A toy robot's nose rides on a small trailing wheel, and this piece holds it. Datum: the swivel axis and the underside of the turning base above.

The base has four sockets at ±4 mm both ways, 1.95 mm deep, each gripping along three lines on a 4.8 mm circle. A riveted pin end on the swivel axis, 2.7 mm across, stands 0.6 mm down out of it. The wheel's axis is 5.6 mm behind the swivel and 9.8 mm below the datum. The wheel is 14 mm across and its hub 4.6 mm wide.

It turns on a brass pin with a shank of 2 mm, 6.55 mm long, and a tail of 1.5 mm, which runs 1.5 mm from the shank to its riveted end, 2.25 mm across and 0.6 mm high. Before riveting the tail is 2.85 mm long.

Allow for the robot's whole weight, 7 N, set down on the wheel, and 3.5 N sideways at the floor. A child must be able to pull the piece off the base. 100,000 a year.

The piece is a 15.8 mm square plate, 1.6 mm thick, with four studs that press into the base and let a hand pull it off. A recess 3.2 mm across and 0.7 mm deep clears the riveted pin end.

Two legs, 1.5 mm thick at the wheel's pin and slightly more at the root, hang from the plate with 5 mm between them, so the hub has 0.2 mm on each side. The wheel's top passes 1.2 mm under the plate. The legs are 8.4 mm long at the root. A side push of 3.5 N at the floor, 15.2 mm further down, bends them there with at most 3.5 × 15.2 / 6.3 = 8.4 MPa, which suits ABS.

One leg has a 2.04 mm hole for the pin's shank, the other a 1.54 mm hole for its tail. The shoulder between them stops on the second leg, so riveting can't squeeze the legs onto the wheel. In the mould, one stepped slide pin cores both holes in line.

The part in build123d (millimetres):

```python
"""Caster fork."""

from functools import cache
from math import cos, radians, sin
from build123d import *

PITCH = 8
PLATE = 3.2
PLAY = 0.1
STUD_D, STUD_H, STUD_BORE = 4.88, 1.7, 3  # 0.08 larger than its socket: the clutch, which needs moulds held to 0.02
DRAFT = 0.5
LEAD_IN = 0.2
STAKE_SPREAD, STAKE_H, RIVET_PLAY = 1.5, 0.6, 0.04  # a staked end: its width in diameters of the pin's tail, its height, and the play of its hole
TRAIL = 5.6
FORK_DROP = 9.8
FORK_T, FORK_GAP, FORK_W = 1.6, 5, 8
DISC_T = 1
DISC_SLEEVE = 7.6
END_FLOAT = 0.2
TURNTABLE_T = PLATE - DISC_T
KINGPIN = ((3.6, 0.6), (2.4, DISC_SLEEVE + END_FLOAT), (1.8, TURNTABLE_T))
CASTER_PIN = ((3.2, 0.5), (2, (FORK_W + FORK_GAP) / 2 + 0.05), (1.5, (FORK_W - FORK_GAP) / 2))


def polar(length, angle, start=(0, 0)):
    return start[0] + length * cos(radians(angle)), start[1] + length * sin(radians(angle))


LOW, HIGH = (Align.CENTER, Align.CENTER, Align.MIN), (Align.CENTER, Align.CENTER, Align.MAX)
CUT = Mode.SUBTRACT


def grid(nx, ny, centre=(0, 0)):
    return [(centre[0] + PITCH * (i - (nx - 1) / 2), centre[1] + PITCH * (j - (ny - 1) / 2)) for i in range(nx) for j in range(ny)]


def level(points, z):
    return Locations(*[(x, y, z) for x, y in points])


def span(studs):
    return studs * PITCH - 2 * PLAY


def pad(width, length, centre=(0, 0), z=0, radius=0):
    """A level rectangle."""
    with BuildSketch(Plane.XY.offset(z)) as sketch:
        with Locations(centre):
            RectangleRounded(width, length, radius) if radius else Rectangle(width, length)
    return sketch.sketch


def turned(profile):
    """The solid that an outline of (radius, z) corners sweeps about z."""
    with BuildPart() as body:
        with BuildSketch(Plane.XZ):
            Polygon(*profile, align=None)
        revolve(axis=Axis.Z)
    return body.part


@cache
def stud(hollow):
    inner, outer = STUD_BORE / 2 if hollow else 0, STUD_D / 2
    return turned([(inner, 0), (outer, 0), (outer, STUD_H - LEAD_IN), (outer - LEAD_IN, STUD_H), (inner, STUD_H)])


def add_studs(points, z, hollow=False):
    shape = stud(hollow)
    with level(points, z):
        add(shape)


FORK_HOLES = [(d + RIVET_PLAY) / 2 for d, _ in CASTER_PIN[1:]]  # radii for the shank in one leg and the tail in the other

nose, front = 2.1, -span(2) / 2
with BuildPart() as piece:
    with BuildSketch(Plane.YZ):
        with BuildLine():
            heel = polar(nose, -30, (-TRAIL, -FORK_DROP))
            Polyline((-TRAIL - nose, -FORK_DROP), (front, -FORK_T), (0.5, -FORK_T), heel)
            ThreePointArc(heel, (-TRAIL, -FORK_DROP - nose), (-TRAIL - nose, -FORK_DROP))
        make_face()
        with Locations((-TRAIL, -FORK_DROP)):
            Circle(FORK_HOLES[1], mode=CUT)
    extrude(amount=FORK_W, both=True)
    with Locations(Plane((0, -TRAIL, -FORK_DROP), z_dir=(-1, 0, 0))):
        Cylinder(FORK_HOLES[0], FORK_W, align=LOW, mode=CUT)
    extrude(pad(FORK_W + 0.16, 3 * PITCH, z=-FORK_T), -12, taper=DRAFT, mode=Mode.INTERSECT)
    extrude(pad(FORK_GAP + 0.06, 3 * PITCH, z=-FORK_T - 12), 12, taper=DRAFT, mode=CUT)
    extrude(pad(span(2), span(2)), -FORK_T)
    Cylinder(STAKE_SPREAD * KINGPIN[2][0] / 2 + 0.25, STAKE_H + PLAY, align=HIGH, mode=CUT)  # room for the kingpin's staked end
    add_studs(grid(2, 2), 0)

result = piece.part
```
